We need a lid for the air duct between the front grille and the fans of a plug-in switch tray. Its top is z = 0; y runs back from the tray's front, x from the middle.

It fits between carrier walls 96.2 apart, which have fixing holes at y 17 and y 33, both at z -7. At y 17 the faceplate's side leg lies inside as a third layer, its outer face at x ±47. The faceplate's top flange lies at z -0.95, from the front to y 21. Its first 2.4 is a lip 96 wide, and the lid's side flanges must start behind that. The fan bracket's flange begins at y 39. Between the fans it has a notch 9.4 wide, centred at x 1, which the lid carries on forward to y 23, round a sunk tongue 6.8 wide.

Five earthing clips, 9.6 wide, sit at x 0, ±20 and ±40. Each wraps a land 0.9 thick and 5.4 long, from y 3.1 to 8.5, going down ahead of it and hooking in behind it. The bay's roof is 0.5 above and presses on the clips as the tray slides in. Yearly need: 40,000.

A shallow channel does the job: a flat top with a flange 11.5 deep down each side, 96 wide over the flanges, so it nests in the carrier with 0.1 a side. It runs from y 2.6 to 38.8, 0.2 short of the bracket.

I use galvanised DX51D, 0.9 thick to suit the clips, from a progressive die. The strip's zinc gives the clips a conducting seat without a later coat.

Each clip's land lies between two cuts 10.2 wide. The rear one is a closed slot, 1.5 long, for the hooks. The front one breaks through the edge and becomes a shallow notch, so a clip can slide on from the front.

The side holes differ. At y 33 the flange is the inner sheet and has the rivet's 2.8 hole. At y 17 it is the middle of three, so its hole is 3.2 and cannot hold the other two out of line. The rear edge has a notch with a sunk tongue.

The model, in CadQuery:

```python
"""Cover. Its top is z = 0."""

from math import cos, radians, sin, tan
import cadquery as cq

T = 0.9
R = 1.0
CORNER = 0.5
WIDTH, HEIGHT = 98, 41.5  # the carrier's, outside; heights in its walls count from its underside
INSIDE = WIDTH / 2 - T
PLAY = 0.1  # between sheets that nest; the rivets close it
NESTED = INSIDE - PLAY
RIVET_HOLE = 2.8
PASS_HOLE = 3.2
FACE_RIVET, COVER_RIVET = [(y, HEIGHT - 7) for y in (17, 33)]  # (y, z) in each wall
SKIRT = 11.5  # depth of the side flanges
LIP = 2.4
COVER_Y = (LIP + 0.2, 38.8)
NOTCH_X = 1
NOTCH_WIDTH = 9.4
TONGUE_WIDTH, TONGUE_Y, TONGUE_BEND, TONGUE_LENGTH, TONGUE_ANGLE = 6.8, 23, 24, 12, 4
CLIP_XS = [20 * i for i in range(-2, 3)]
CLIP_Y, CLIP_LAND, CLIP_SLOT = 5.8, 5.4, (10.2, 1.5)  # each clip grips a land between a notch and a slot


def block(half, top, radius):
    """A block as long as the cover, from the tips of its flanges up to this height, its top edges rounded."""
    return (
        cq.Workplane("XY", origin=(0, COVER_Y[0], -SKIRT))
        .box(2 * half, COVER_Y[1] - COVER_Y[0], SKIRT + top, centered=(True, False, False))
        .edges("|Y and >Z")
        .fillet(radius)
    )


def on_bend(radius, angle):
    """The (y, z) on the tongue's bend at this radius, this many degrees from upright."""
    y = TONGUE_BEND - (R + T) * tan(radians(TONGUE_ANGLE / 2))
    return y + radius * sin(radians(angle)), radius * cos(radians(angle)) - (R + T)


# A U with rounded tips
cover = block(NESTED, 0, R + T).cut(block(NESTED - T, -T, R))
cover = cover.edges("|X and <Z").fillet(CORNER)

clip_slots = (
    cq.Workplane("XY")
    .pushPoints([(x, CLIP_Y + side * (CLIP_LAND + CLIP_SLOT[1]) / 2) for x in CLIP_XS for side in (-1, 1)])
    .rect(*CLIP_SLOT)
    .extrude(-T)
)
notch = (
    cq.Workplane("XY", origin=(NOTCH_X, TONGUE_Y, -T))
    .box(NOTCH_WIDTH, COVER_Y[1], T, centered=(True, False, False))
    .edges("|Z")
    .fillet(CORNER)
)
cover = cover.cut(clip_slots).cut(notch)

droop = TONGUE_LENGTH * cos(radians(TONGUE_ANGLE)), TONGUE_LENGTH * sin(radians(TONGUE_ANGLE))
tip = TONGUE_BEND + droop[0], -droop[1]
tongue = (
    cq.Workplane("YZ", origin=(NOTCH_X, 0, 0))
    .moveTo(TONGUE_Y, 0)
    .lineTo(*on_bend(R + T, 0))
    .threePointArc(on_bend(R + T, TONGUE_ANGLE / 2), on_bend(R + T, TONGUE_ANGLE))
    .lineTo(*tip)
    .lineTo(tip[0] - T * sin(radians(TONGUE_ANGLE)), tip[1] - T * cos(radians(TONGUE_ANGLE)))
    .lineTo(*on_bend(R, TONGUE_ANGLE))
    .threePointArc(on_bend(R, TONGUE_ANGLE / 2), on_bend(R, 0))
    .lineTo(TONGUE_Y, -T)
    .close()
    .extrude(TONGUE_WIDTH / 2, both=True)
)
cover = cover.union(tongue)

for (y, z), d in ((FACE_RIVET, PASS_HOLE), (COVER_RIVET, RIVET_HOLE)):
    cover = cover.cut(cq.Workplane("YZ").center(y, z - HEIGHT).circle(d / 2).extrude(WIDTH / 2, both=True))

result = cover
```
